The power electronics of a firefighting drone sit on the front of a flat bulkhead and must be kept dry to IP55. Design their cover, 100 a year.

Datum: the bulkhead's front face, on the centre line at the beams' mid-height; sizes in mm, minus is down.

- A board, 100 × 72 × 1.6, centred at -71, stands on 8 mm posts.
- Cables come through holes of 20 at (±72, -56).
- The battery socket, 44 × 20 with 4 mm corners, centred at -122, stands out 46. Its outer 12 must stay free for the plug's latches.
- M3 threads for the cover are at (±118, -30) and (±72, -80), for screws 6 long in a 3 mm plate.
- The plate's usable face ends at ±139. Its top is at -26 in the middle and -8 from ±85 outward; its bottom is at -150 as far as ±41, -94 at ±84 and -85 at ±139.

Spray comes from any side. The cover is removed for service.

The cover has to seal in two places: round its rim on the plate, and round the socket that passes through it. At 100 a year I print it in PA12, which needs no tool and allows grooves, bosses and a collar in one piece.

It is a 2.5 mm shell, 32 mm deep, which leaves almost 20 mm above the board. The rim thickens to 6.5 mm and has a groove 2 mm deep for a 3 mm foam strip, so the plate squeezes the foam by a third.

A collar surrounds the socket with a 2.2 mm gap. Foam 3 mm thick, stuck on the socket, fills it, and a bevel leads the foam in.

Four 11 mm bosses take the screws. The heads sit deep inside, 3 mm above the plate, so screws of 6 mm are long enough. These wells end within the gasket's line, so the boss feet must sit tight; that needs a spray test. Outer ribs, 1.5 mm high, stiffen the shell.

The model, in CadQuery:

```python
"""Power cover."""

import cadquery as cq

SKIN = 2.5
POWER_COVER = [(0, -148), (40, -148, 16), (83, -92, 20), (136, -83, 16), (136, -10, 16), (85, -10, 20), (53, -28, 20), (0, -28)]
POWER_COVER_DEEP, POWER_COVER_SCREWS = 32, [(s * x, z) for s in (1, -1) for x, z in ((118, -30), (72, -80))]
POWER_COVER_RIBS, RIB_W, RIB_H = [s * x for s in (1, -1) for x in (40, 56, 92, 122)], 6, 1.5
FOAM, FOAM_GROOVE, FOAM_LAND = 3, (3.5, 2), (6.5, 4)  # a square foam strip, squeezed by a third in its groove; width and depth of the rim that holds it
INLET_SEAL_L, INLET_GAP = 6, 2.2
INLET_Z = -122
INLET = (44, 20)
CLEAR = {2.5: 2.9, 3: 3.4, 4: 4.5, 5: 5.5, 6: 6.6, 8: 8.6}


def both_sides(half):
    """A whole outline from its right half, which starts and ends on the centre line."""
    return [*half[1:-1], *((-p[0], *p[1:]) for p in half[-2:0:-1])]


def outline(points):
    """A closed wire through corners (x, y, radius)."""
    face = cq.Face.makeFromWires(cq.Wire.makePolygon([cq.Vector(x, y, 0) for x, y, _ in points], close=True))
    for x, y, radius in points:
        corner = min(face.Vertices(), key=lambda v: (v.Center() - cq.Vector(x, y, 0)).Length)
        face = face.fillet2D(radius, [corner])
    return face.outerWire()


def rounded(size, grow=0):
    """A rectangle (length, width, corner) about the origin."""
    return cq.Sketch().rect(size[0] + 2 * grow, size[1] + 2 * grow).vertices().fillet(size[2] + grow)


GASKET_AT = FOAM_LAND[0] / 2
POWER_COVER_OUTLINE = outline(both_sides(POWER_COVER))
INLET_FACE = (*INLET, 4)


def inset(distance):
    """The cover's outline, moved inward, ready to extrude."""
    profile = cq.Workplane("XY").newObject([POWER_COVER_OUTLINE]).toPending()
    return profile.offset2D(-distance) if distance else profile


def band(middle, width, height):
    """A strip whose middle runs so far inside the cover's outline."""
    return inset(middle - width / 2).extrude(height).cut(inset(middle + width / 2).extrude(height))


def power_cover_body(wall):
    return inset(wall).extrude(POWER_COVER_DEEP - wall).faces(">Z").edges().fillet(13 - wall)


collar = cq.Plane(origin=(0, INLET_Z, POWER_COVER_DEEP - INLET_SEAL_L - 1))
ribs = (
    cq.Workplane("XY")
    .pushPoints([(x, 0) for x in POWER_COVER_RIBS])
    .box(RIB_W, 400, 100)
    .intersect(power_cover_body(-RIB_H))
)
bosses = cq.Workplane("XY").pushPoints(POWER_COVER_SCREWS).circle(11 / 2).extrude(POWER_COVER_DEEP - 1)
head_holes = cq.Workplane("XY", origin=(0, 0, 3)).pushPoints(POWER_COVER_SCREWS).circle(7 / 2).extrude(47)
screw_holes = cq.Workplane("XY").pushPoints(POWER_COVER_SCREWS).circle(CLEAR[3] / 2).extrude(3)

cover = (
    ribs.union(power_cover_body(0))
    .cut(power_cover_body(SKIN))
    .union(band(GASKET_AT, *FOAM_LAND))
    .cut(band(GASKET_AT, *FOAM_GROOVE))
    .union(bosses)
    .cut(head_holes)
    .cut(screw_holes)
    .union(cq.Workplane(collar).placeSketch(rounded(INLET_FACE, INLET_GAP + SKIN)).extrude(INLET_SEAL_L))
    .cut(cq.Workplane(collar).placeSketch(rounded(INLET_FACE, INLET_GAP)).extrude(2 * INLET_SEAL_L))
    .cut(cq.Workplane(collar).placeSketch(rounded(INLET_FACE, FOAM)).extrude(1, taper=45))  # leads the foam in
)

result = cover
```
